- Closes the back of a machine base and carries its sockets and fan.
- Datum: centre line and bench. The base spans x = ±234 and starts at height 17; a strip above starts at 107.
- Frame: M4 threads at x = ±229, heights 40 and 84. A cross member backs the panel from height 87 up.
- Mains inlet: body 27.4 x 31.4 at (160, 64), screws 36 apart across, M3.
- Trigger socket: 16 mm thread at (60, 62).
- D-sub 9 socket from behind at (104, 62), screws 25 apart.
- Fan: 60 square, duct 57 across, at (-76, 53), screws on a 50 square. Its blades start 4.9 behind the panel.
- Press-in M4 earth stud at (192, 38), pointing inward. Its ring tag, 8.5 across, needs bare metal.
- Load: plugs pushed in by hand. Fingers must stay out of the fan.
- Quantity: 300 a year.

Everything here is an opening in a flat sheet, so I laser-cut it from 1.52 mm DC01 and powder coat it. The outline is 468 x 89.7, ending 0.3 below the strip.

The fan's guard is cut into the panel, which saves a separate grille. Seven slots, 4.0 wide at 7 pitch, leave bars of 3. Their lengths, 37 to 56, follow a circle of 28 radius, so they match the duct and stay clear of the screw holes. Together they open about 1,310 mm². Their width is set by fingers: the blades start about 6.4 behind the outer face, and ISO 13857 asks for 2 between a slot of up to 4 and the danger. Slots 4.5 wide would open about 1,470 mm², but over 4 it asks for 10, which they would miss by 3.6. The powder coat only narrows the slots.

The inlet opening ends at height 80. The panel's top band bears on the cross member from 87 up, so a plug's push has support close by. The D-sub opening passes the plug's shell and runs into its screw holes, so one cut makes all three. The stud gets a 4.0 hole and is pressed in before coating. Its thread and a ring of the inner face round it, 10 across, are masked, so that the earth tag lies on bare metal.

The model, in CadQuery:

```python
"""Rear panel. Drawn in x and height, seen from inside the machine."""

import math
import cadquery as cq

SIDES = (-1, 1)
CLEAR = {3: 3.4, 4: 4.5, 5: 5.5, 6: 6.6, 8: 9}
EARTH_HOLE = 4
SHEET = 1.52
FOOT_H = 17
BASE_HALF = 234
SIDE_WALL = 10
CROSS_TOP = 107
REAR_SCREW_X = BASE_HALF - SIDE_WALL / 2
REAR_SCREWS = [(k * REAR_SCREW_X, z) for k in SIDES for z in (40, 84)]
SEAM = 0.3
DSUB_PITCH = 25
DSUB_CUT, DSUB_CORNER, DSUB_ANGLE, DSUB_EAR = (20.5, 11.4), 3.35, 10, 3.2  # D-sub 9 behind a panel
REAR_EARTH_AT = (192, 38)
INLET_AT, INLET_CUT, INLET_PITCH = (160, 64), (28, 32), 36  # IEC C14 with fuse drawer
FAN_AT = (-76, 53)
FAN_SIZE = 60
FAN_PITCH = 50
TRIGGER_AT, TRIGGER_HOLE, SERIAL_AT = (60, 62), 16.2, (104, 62)


def both_sides(half):
    """A whole outline from its right half."""
    return [*half, *((-x, y) for x, y in reversed(half) if x)]


def dsub_opening():
    """Passes the shell of a D-sub 9 plug; the screws' holes open into it."""
    x, y = (size / 2 - DSUB_CORNER for size in DSUB_CUT)
    return (
        cq.Workplane("XY")
        .polyline(both_sides([(x - 2 * y * math.tan(math.radians(DSUB_ANGLE)), -y), (x, y)]))
        .close()
        .offset2D(DSUB_CORNER)
        .extrude(SHEET)
        .moveTo(0, 0)
        .slot2D(DSUB_PITCH + DSUB_EAR, DSUB_EAR)
        .extrude(SHEET)
    )


inlet = cq.Workplane("XY").moveTo(*INLET_AT).rect(*INLET_CUT).extrude(SHEET).edges("|Z").fillet(2)

panel = (
    cq.Workplane("XY")
    .moveTo(0, (FOOT_H + CROSS_TOP - SEAM) / 2)
    .rect(2 * BASE_HALF, CROSS_TOP - SEAM - FOOT_H)
    .extrude(SHEET)
    .edges("|Z")
    .fillet(1.5)
    .pushPoints(REAR_SCREWS)
    .circle(CLEAR[4] / 2)
    .cutBlind(SHEET)
    .cut(inlet)
    .pushPoints([(INLET_AT[0] + k * INLET_PITCH / 2, INLET_AT[1]) for k in SIDES])
    .circle(CLEAR[3] / 2)
    .cutBlind(SHEET)
    .pushPoints([REAR_EARTH_AT])
    .circle(EARTH_HOLE / 2)
    .cutBlind(SHEET)
    .pushPoints([TRIGGER_AT])
    .circle(TRIGGER_HOLE / 2)
    .cutBlind(SHEET)
    .cut(dsub_opening().translate((*SERIAL_AT, 0)))
    .pushPoints([(FAN_AT[0] + i * FAN_PITCH / 2, FAN_AT[1] + j * FAN_PITCH / 2) for i in SIDES for j in SIDES])
    .circle(CLEAR[4] / 2)
    .cutBlind(SHEET)
)
for z in range(-21, 22, 7):  # the fan's grille: slots over 4 wide would let fingers reach the blades
    panel = (
        panel.pushPoints([(FAN_AT[0], FAN_AT[1] + z)])
        .slot2D(round(2 * math.sqrt((FAN_SIZE / 2 - 2) ** 2 - z**2)), 4)
        .cutBlind(SHEET)
    )

result = panel
```
